- A battery drawer slides into a sealed box between these rails: two under the drawer, two above the battery so that it can't bounce.
- Depths are measured from the robot's pivot. Two frames, each 15 mm thick, are centred at 292.5 and 422.5 mm. Their openings are 210 wide and 170 high.
- The frames have M5 threads, 15 deep, in the openings' upper and lower edges, 80 mm either side of the middle.
- The drawer is 208 wide and reaches from 139.5 to 459.5 mm. From its underside to the battery's top is 153 mm.
- The battery's top bears only on two ribs, flat from 79.5 to 91.5 mm off the middle.
- The entrance frame begins at 444.5 mm.
- Load: 17 kg, with bumps of 3 g.
- Damp, salty air; nobody will grease it.
- 80 a year.

The opening leaves 170 − 153 = 17 mm for a lower and an upper rail. Two rails of 8 mm leave 1 mm of play, so one piece serves both places.

Acetal slides dry on aluminium and hardly swells in damp. Strip is sawn to 292 mm, then drilled in a jig, so there is no tool to pay for. The rail ends at 442 mm, 2.5 short of the entrance frame.

The width is 25 mm, centred on the threads. An upper rail so covers the full 12 mm of a battery rib's flat. Two M5 countersunk screws hold each rail. Their heads lie flush, because a raised head would catch the drawer.

The drawer's middle, at 299.5 mm, lies between the two frames. In a 3 g bump each lower rail takes 250 N, nearly all of it straight above the inner frame. Over 25 × 15 mm, less the screw's head, that is under 1 MPa.

CAD program (FreeCAD, mm):

```python
"""Drawer guide."""

import FreeCAD as App
import Part
from FreeCAD import Vector

CLEAR = {3: 3.4, 4: 4.5, 5: 5.5, 6: 6.6, 8: 9, 10: 11}
SUNK_HEAD = 2.24  # head of an ISO 10642 screw over its thread


def countersink(shape, places, m, depth):
    """For ISO 10642 heads, flush with the places."""
    head = SUNK_HEAD * m / 2
    for at in places:
        shape = shape.cut(Part.makeCylinder(CLEAR[m] / 2, depth, at - Vector(0, 0, depth)))
        shape = shape.cut(Part.makeCone(0, head, head, at - Vector(0, 0, head)))
    return shape


RIB_Z = (292.5, 422.5)
GUIDE_W, GUIDE_T, GUIDE_Z = 25, 8, (150, 442)

guide = Part.makeBox(GUIDE_W, GUIDE_Z[1] - GUIDE_Z[0], GUIDE_T, Vector(-GUIDE_W / 2, GUIDE_Z[0], 0))
guide = countersink(guide, [Vector(0, z, GUIDE_T) for z in RIB_Z], 5, GUIDE_T)

result = guide.removeSplitter()
Part.show(result)
```
